- The fixed half of a carrying handle's pivot on a pool robot. A hand knob screws into it and clamps the handle's foot.
- Datum: the side frame's outer face, and the pivot's centre on it.
- In the frame: a hole 14.1 mm across on the centre, closed 3 mm behind the face by a floor with a 6 mm hole, through which only the bolt's end passes; three 3.2 mm holes on a 16 mm radius, at 10 degrees below level on each side and straight down; below and beside the block, a cradle of 21.2 mm radius that stands out 9 mm.
- The handle's axis is turned 4 degrees in plan from the frame's normal.
- The knob's tip, 13 mm across, must reach 7.6 mm from the frame and slide 1 mm further in. An M5 bolt in it needs a lock nut, 8 across flats and 6.2 high, that can't fall out.
- Lifting the robot puts 120 N upward on the foot, 20 mm from the frame.
- Pool water and sun. 40,000 needed yearly.

The knob's tip turns and slides in this block, wet and unlubricated, so acetal suits it; plain acetal grows brittle in the sun, so it must be a UV-stabilised grade. The moulding is a hollow disc of 21 mm radius, flattened 8.5 mm above the pivot, with 2 mm side walls and a 2.5 mm face. That face is cut 4 degrees askew, so the frame itself can stay square.

A 13.9 mm spigot enters the frame's hole and takes the upward load in shear. Inside it a hexagonal pocket holds the nut. It opens toward the frame, whose floor shuts the nut in, so the knob can be taken right out without losing it. On the other side a 13.1 mm socket guides the knob's tip, which comes in 4 degrees askew. On a floor square to the frame and 6.6 mm from it, the tip's edge would strike after less than 0.6 mm, not 1 mm. So the floor is set askew like the face, 3.7 mm under it: the tip stands 2.5 mm deep, slides 1 mm and has 0.2 mm to spare. That leaves a 2.3 mm wall over the nut.

The lift tips the block about its top edge: 120 N × 20 mm = 2.4 N m. The lowest of the three 2.9 mm screws sits 24.5 mm from that edge, so even alone it would carry only about 100 N. That is why the screws sit beside and below the pivot.

CAD program (FreeCAD, mm):

```python
"""Pivot block. Its face is set askew, and so the handle. Its spigot sits in the side frame, and the knob's journal in its socket.
x points out of the frame and z up. The frame's outer face lies at x = 160.5, and the pivot's centre on it at y = 11.2, z = 199."""

import math
import FreeCAD as App
import Part
from FreeCAD import Vector

WALL = 2.5
THICK_WALL = 3.0
DRAFT = 1.0
LOW_DRAFT = 0.6  # cores, ribs and posts
PIVOT_Z = 199
HANDLE_SKEW = 4
BLOCK_FACE, BLOCK_R, BLOCK_TOP, BLOCK_SCREW_R = 171, 21, 8.5, 16
JOURNAL_END, JOURNAL_TIP_D, KNOB_TRAVEL, SPIGOT_D = BLOCK_FACE - 2.5, 13, 1, 14  # the journal's tip slides in the block and stops short of its floor
FRAME_X = 157.5
FRAME_FACE = FRAME_X + THICK_WALL
PIVOT_Y = FRAME_FACE * math.tan(math.radians(HANDLE_SKEW))
PILOT = 2.8
BOSS_D = 7.5
SMALL_PILOT = 2.3
X = Vector(1, 0, 0)


def slope(length, draft=LOW_DRAFT):
    return length * math.tan(math.radians(draft))


def peg(at, way, d, length, draft=LOW_DRAFT):
    """A boss or hole that starts at d across and narrows along way."""
    return Part.makeCone(d / 2, d / 2 - slope(length, draft), length, at, way)


def pin(at, way, d, length):
    return Part.makeCylinder(d / 2, length, at, way)


def pilot(at, way, depth, d=PILOT):
    """The cored hole for a thread-forming screw."""
    return peg(at, way, d + 0.1, depth)


def brick(x0, x1, y0, y1, z0, z1):
    return Part.makeBox(abs(x1 - x0), abs(y1 - y0), abs(z1 - z0), Vector(min(x0, x1), min(y0, y1), min(z0, z1)))


def between(*polygons):
    return Part.makeLoft([Part.makePolygon(points + points[:1]) for points in polygons], True, True)


def polar(radius, angle, z=0.0):
    return Vector(radius * math.cos(math.radians(angle)), radius * math.sin(math.radians(angle)), z)


SKEW = App.Placement(Vector(0, 0, PIVOT_Z), App.Rotation(Vector(0, 0, 1), HANDLE_SKEW))
BLOCK_SCREWS = [(PIVOT_Y + polar(BLOCK_SCREW_R, a).x, PIVOT_Z + polar(BLOCK_SCREW_R, a).y) for a in (-10, -90, -170)]
NUT_SEAT, SOCKET_AXIS_Y = JOURNAL_END - KNOB_TRAVEL - WALL, BLOCK_FACE * math.sin(math.radians(HANDLE_SKEW)) - 0.1


def block_outline(x, inset=0.0):
    """A circle with a flat top and rounded corners, drawn at x."""
    corner_r = 7 - inset
    corner_z = BLOCK_TOP - 7
    corner_y = math.sqrt((BLOCK_R - 7) ** 2 - corner_z ** 2)
    start = math.degrees(math.atan2(corner_z, corner_y))

    def on_corner(side, angle):
        p = polar(corner_r, angle)
        return Vector(x, PIVOT_Y + side * (corner_y + p.x), PIVOT_Z + corner_z + p.y)

    middle = (start + 90) / 2
    return Part.Wire([
        Part.LineSegment(on_corner(1, 90), on_corner(-1, 90)).toShape(),
        Part.Arc(on_corner(-1, 90), on_corner(-1, middle), on_corner(-1, start)).toShape(),
        Part.Arc(on_corner(-1, start), Vector(x, PIVOT_Y, PIVOT_Z - BLOCK_R + inset), on_corner(1, start)).toShape(),
        Part.Arc(on_corner(1, start), on_corner(1, middle), on_corner(1, 90)).toShape(),
    ])


def drafted_block(length, inset=0.0):
    return Part.makeLoft([block_outline(FRAME_FACE, inset),
                          block_outline(FRAME_FACE + length, inset + slope(length, DRAFT))], True, True)


def beyond(x):
    return brick(x, 200, -40, 40, -40, 40).transformed(SKEW.toMatrix())


hollow = drafted_block(12, 2)
hollow = hollow.cut(beyond(BLOCK_FACE - WALL))
hollow = hollow.cut(peg(Vector(NUT_SEAT - 0.4, SOCKET_AXIS_Y, PIVOT_Z), X, JOURNAL_TIP_D + 4.5, 12, -DRAFT))
for y, z in BLOCK_SCREWS:
    hollow = hollow.cut(peg(Vector(FRAME_FACE, y, z), X, BOSS_D, 12, -DRAFT))

block = drafted_block(13).cut(beyond(BLOCK_FACE)).cut(hollow)
block = block.fuse(peg(Vector(FRAME_X + 0.4, PIVOT_Y, PIVOT_Z), X, SPIGOT_D - 0.1, NUT_SEAT - FRAME_X, -LOW_DRAFT)).removeSplitter()
nut = between(*([Vector(x, p.x, p.y) for p in (polar(r, a) for a in range(30, 390, 60))] for x, r in ((NUT_SEAT, 4.72), (NUT_SEAT - 8, 5.4))))
block = block.cut(nut.transformed(SKEW.toMatrix()))
# The socket's floor is askew like the face, so that the knob's tip has its whole travel and 0.2 to spare
block = block.cut(pin(Vector(FRAME_FACE, PIVOT_Y + 0.4, PIVOT_Z), X, 5.6, 14))
socket = peg(Vector(NUT_SEAT + 1, SOCKET_AXIS_Y, PIVOT_Z), X, JOURNAL_TIP_D + 0.1, 6, -DRAFT)
block = block.cut(socket.common(beyond(NUT_SEAT + WALL - 0.2)))
for y, z in BLOCK_SCREWS:
    block = block.cut(pilot(Vector(FRAME_FACE, y, z), X, 7.5, SMALL_PILOT))

result = block.removeSplitter()
Part.show(result)
```
